The crank of our flapping-wing aircraft turns at 900 rpm on a fixed axle, which can be held only from behind. Ten are needed a year.

Measure from the front face of the main plate, which is 1.5 mm thick. A second plate, 0.8 mm thick, has its front face 15.0 mm behind. Both have 3.0 mm finished holes on the axis.

The crank's bronze bush has a 2.5 mm bore, is 8.8 mm long and ends 0.55 mm ahead of the datum; its rear mouth has a 0.3 mm chamfer. Leave about 0.1 mm of end play. A 2.0 mm carbon tube starts 1.5 mm behind the datum on the same axis, runs aft, and must be held. Nylon bosses with 3.2 mm bores sit on the axle between the plates.

The connecting rod sweeps past 11.55 mm ahead of the datum. Its force acts 12.8 mm ahead, reversing 15 times a second: 17.3 N normally, perhaps 28 N at full throttle. The gear's teeth add up to 13.4 N, 5 mm ahead.

Reversed bending where the journal meets its shoulder decides this part. The lever there is 12.3 mm. On a 2.45 mm journal, 17.3 N gives 147 MPa and 28 N gives 239 MPa; the tooth force adds about 20 MPa, before any notch effect. I therefore choose 42CrMo4 bar, already quenched and tempered, turned and blackened, with a 0.3 mm fillet at the root. The bush's chamfer clears the fillet.

A thin plate alone would be a poor anchor. The 2.95 mm body runs 16.1 mm aft through both plates, so the rear plate resists the moment with about 17.3 × 13.55/14.65 = 16 N. The tube's socket is 2.05 mm across and 14.6 mm deep, leaving the axle solid inside the main plate.

A 0.5 mm flange locates it. An E-clip groove leaves 8.9 mm for the bush, and the front end clears the rod by 0.6 mm.

CAD program (CadQuery, mm):

```python
"""Crank axle. Quenched and tempered bar as sold, blackened. Its journal is greased; its seats are degreased and bonded with epoxy, which cures with the rear plate on."""

import cadquery as cq

RUNNING_PLAY = 0.05
END_PLAY = 0.1
GLUE_GAP = 0.05
LEAD_IN = 0.3
EDGE_BREAK = 0.15  # also the fall of a seat's lead-in
CLIP_GROOVE_D = 1.5
CLIP_GROOVE_W, CLIP_LAND = 0.45, 1.1
CRANK_BORE = 2.5
BUSH_L = 8.8
FRONT_T, MIDDLE_T, REAR_T = 1, 1.5, 0.8  # the middle plate is the brief's main plate, the rear one its second plate
FRONT_BAY, REAR_BAY = 18.9, 13.5
MIDDLE_X = FRONT_T + FRONT_BAY
MIDDLE_BACK = MIDDLE_X + MIDDLE_T
REAR_X = MIDDLE_BACK + REAR_BAY
NOSE_L = REAR_X + REAR_T
BOOM_D = 2
AXLE_D, AXLE_SOCKET_L, AXLE_SOCKET_DEPTH = 3, 7, 5.5
AXLE_FLANGE_D, AXLE_FLANGE_T = 4.5, 0.5
CRANK_SOCKET_L = NOSE_L - MIDDLE_X + LEAD_IN  # the crank axle is seated in the rear plate too
CRANK_AXLE_FILLET = 0.3  # at the root of its journal, inside the bush's chamfer
BOOM_X = MIDDLE_X + AXLE_SOCKET_L - AXLE_SOCKET_DEPTH


def turned(points):
    """A turned piece from the (diameter, z) points of its half section, revolved about z."""
    return (
        cq.Workplane("XZ")
        .polyline([(d / 2, z) for d, z in points])
        .close()
        .revolve(360, (0, 0, 0), (0, 1, 0))
    )


def clipped_end(z, d):
    """Section points of a journal's lower end, whose E-clip bears at z."""
    groove = z - CLIP_GROOVE_W
    end = groove - CLIP_LAND
    return [(0, end), (d - 2 * LEAD_IN, end), (d, end + LEAD_IN), (d, groove), (CLIP_GROOVE_D, groove), (CLIP_GROOVE_D, z), (d, z)]


journal = CRANK_BORE - RUNNING_PLAY
clip_z = -AXLE_FLANGE_T - BUSH_L - END_PLAY
socket_l = CRANK_SOCKET_L

seat = AXLE_D - GLUE_GAP
axle = turned([*clipped_end(clip_z, journal), (journal, -AXLE_FLANGE_T), (AXLE_FLANGE_D, -AXLE_FLANGE_T), (AXLE_FLANGE_D, 0), (seat, 0),
               (seat, socket_l - LEAD_IN), (seat - 2 * EDGE_BREAK, socket_l), (0, socket_l)])

shoulder = cq.selectors.BoxSelector(
    (-AXLE_D / 2, -AXLE_D / 2, -AXLE_FLANGE_T - END_PLAY),
    (AXLE_D / 2, AXLE_D / 2, -END_PLAY),
    boundingbox=True,
)
axle = axle.edges(shoulder).fillet(CRANK_AXLE_FILLET)

axle = (
    axle.faces(">Z")
    .workplane(origin=(0, 0, socket_l))
    .hole(BOOM_D + GLUE_GAP, MIDDLE_X + socket_l - BOOM_X)
)

result = axle
```
